A small line-following robot rests its nose on two feet, and this is one of them. It mounts in a plain 13 mm hole through a 3 mm polycarbonate plate. On the hole's axis the plate's top is 10.7 mm above the floor, and the plate leans nose down by 3.5 degrees. The plate's edge passes 8.7 mm from the axis, and the foot should stay inside it. The foot travels over painted board and must ride up 1 mm joints in any direction. It normally carries 0.4 N, or 0.84 N when its partner lifts, and must also take the knock of a 0.7 m drop. Pupils push it in by hand from below, without glue. 4,000 are needed a year.

A foot that slides in every direction needs no moving parts, so this is one nylon moulding, which slides well and survives knocks. Its lower end is a hemisphere of 6.5 mm radius centred 4.2 mm below the plate's top. It rests on its curve with the plate leaning 3.5 degrees and meets a 1 mm step at about 32 degrees, shallow enough to climb.

A 14.6 mm collar bears under the plate, so floor loads and drops go into the plate and not into the fit. Above it a 12.8 mm cup passes through the hole with 0.2 mm play. Four ribs, 1.2 mm wide, measure 13.08 mm across and grip. The thin wall gives between them, so hole tolerance matters less than with a full press fit; the push is estimated at 30 N and must be tested. The ribs taper toward the top as a lead-in.

The part is hollow, with walls of about 1 mm, for even cooling. The mould parts and is gated at the collar, away from the sliding face.

The part in build123d (millimetres):

```python
"""Glide."""

from math import radians, tan
from build123d import *

DRAFT = 0.6
SLOPE = tan(radians(DRAFT))
LEAD_IN = 0.3
PLATE_T = 3
GLIDE_D = 13
GLIDE_WALL = 0.9
GLIDE_RISE = 4.5
GLIDE_DROP = 4.2  # centre of the ball end under the plate's top
GLIDE_COLLAR_D = 14.6  # bears under the plate
GLIDE_PLAY, GLIDE_TIGHT, GLIDE_RIB_W, GLIDE_RIB_RAMP = 0.2, 0.08, 1.2, 0.8  # four ribs grip in the plate and the cup gives between them: 30 N push it home

ball, cup, rib = GLIDE_D / 2, (GLIDE_D - GLIDE_PLAY) / 2, (GLIDE_D + GLIDE_TIGHT) / 2
room, lean = cup - GLIDE_WALL, GLIDE_RISE * SLOPE
with BuildPart() as glide:
    with BuildSketch(Plane.XZ):
        Polygon((cup - 0.1, -PLATE_T), (rib, -PLATE_T), (rib, -GLIDE_RIB_RAMP), (cup - 0.1, 0), align=None)
    revolve(axis=Axis.Z)
    with BuildSketch():
        with PolarLocations(cup, 4):
            Rectangle(2 * GLIDE_WALL, GLIDE_RIB_W)
    extrude(amount=-PLATE_T, mode=Mode.INTERSECT)
    with BuildSketch(Plane.XZ):
        with BuildLine():
            RadiusArc((0, -GLIDE_DROP - ball), (ball, -GLIDE_DROP), -ball)
            Polyline((ball, -GLIDE_DROP), (GLIDE_COLLAR_D / 2, -GLIDE_DROP), (GLIDE_COLLAR_D / 2, -PLATE_T), (cup, -PLATE_T),
                     (cup - (PLATE_T + GLIDE_RISE) * SLOPE, GLIDE_RISE - LEAD_IN), (cup - 2 * lean - LEAD_IN / 2, GLIDE_RISE), (room + 2 * lean, GLIDE_RISE), (room, -GLIDE_DROP))
            RadiusArc((room, -GLIDE_DROP), (0, -GLIDE_DROP - room), room)
            Line((0, -GLIDE_DROP - room), (0, -GLIDE_DROP - ball))
        make_face()
    revolve(axis=Axis.Z)

result = glide.part
```
